- Holds two small loudspeakers and their amplifier upright behind a robot's front grilles.
- Datum: a steel shelf's top, at the middle of the bracket's front face.
- Shelf: two M5 screws from above, 40 mm left and right, 20 mm behind the front face.
- Speakers, 45 g each: centres 52 mm left and right, 141 mm up; 40 mm across. A 32 mm basket reaches 16 mm behind the face. M3 screws sit 25 mm above and below each centre.
- Amplifier, 20 g: two M3 screws, 24 mm left and right, 67 mm up.
- Room: a tank begins 42 mm behind the front face.
- Speakers and amplifier are screwed on from the front.
- Air is damp at times; 300 a year.

With loads this small, the hole pattern and easy fitting decide the shape. A plain angle does the job, laser cut from 3 mm mild steel, bent once and powder coated.

Three millimetres is chosen for the threads. M3 gets six turns in it, so the speakers and the amplifier screw straight into the sheet from the front, with no nuts to hold behind.

The upright face is 156 mm wide, 6 mm beyond the speakers' rims, and 175 mm high, 9 mm above the top screws. Two 34 mm holes clear the baskets by 1 mm all round and leave the 40 mm rims a ledge to bear on.

The foot reaches 30 mm back. It takes the two M5 screws in 5.5 mm holes and ends 12 mm short of the tank.

CAD program (CadQuery, mm):

```python
"""Speaker bracket. Its origin lies at the foot of its front face."""

import cadquery as cq


def grid(x, y, at=(0, 0)):
    """Four points, mirrored both ways about at."""
    return [(at[0] + i * x, at[1] + j * y) for i in (-1, 1) for j in (-1, 1)]


def pair(x, at=(0, 0)):
    return [(at[0] - x, at[1]), (at[0] + x, at[1])]


SPEAKER_X = 52
SPEAKER_Z = 574
CLEAR = {3: 3.4, 4: 4.5, 5: 5.5, 6: 6.6, 8: 9}
SHELF_T = 3
CRADLE_TOP = 433
SPEAKER_Y, SPEAKER_D, SPEAKER_HOLES_Z, SPEAKER_FOOT_SCREWS = -172, 40, 25, [(-40, -152), (40, -152)]
AMPLIFIER_Z, AMPLIFIER_HOLES = 500, 24

SPEAKER_SCREWS = grid(SPEAKER_X, SPEAKER_HOLES_Z, (0, SPEAKER_Z)) + pair(AMPLIFIER_HOLES, (0, AMPLIFIER_Z))

high = SPEAKER_Z + SPEAKER_HOLES_Z + 9 - CRADLE_TOP

bracket = (
    cq.Workplane("YZ")
    .polyline([(0, 0), (30, 0), (30, SHELF_T), (SHELF_T, SHELF_T), (SHELF_T, high), (0, high)])
    .close()
    .extrude(SPEAKER_X + SPEAKER_D / 2 + 6, both=True)
    .edges(cq.selectors.NearestToPointSelector((0, SHELF_T, SHELF_T)))
    .fillet(SHELF_T)
    .edges("<Y and <Z")
    .fillet(2 * SHELF_T)
)

bracket = (
    bracket.copyWorkplane(cq.Workplane("XY"))
    .pushPoints([(x, y - SPEAKER_Y) for x, y in SPEAKER_FOOT_SCREWS])
    .circle(CLEAR[5] / 2)
    .cutBlind(SHELF_T)
)

bracket = (
    bracket.copyWorkplane(cq.Workplane("XZ"))
    .pushPoints(pair(SPEAKER_X, (0, SPEAKER_Z - CRADLE_TOP)))
    .circle((SPEAKER_D - 6) / 2)
    .cutBlind(-SHELF_T)
    .copyWorkplane(cq.Workplane("XZ"))
    .pushPoints([(x, z - CRADLE_TOP) for x, z in SPEAKER_SCREWS])
    .circle(3 / 2)  # M3
    .cutBlind(-SHELF_T)
)

result = bracket
```
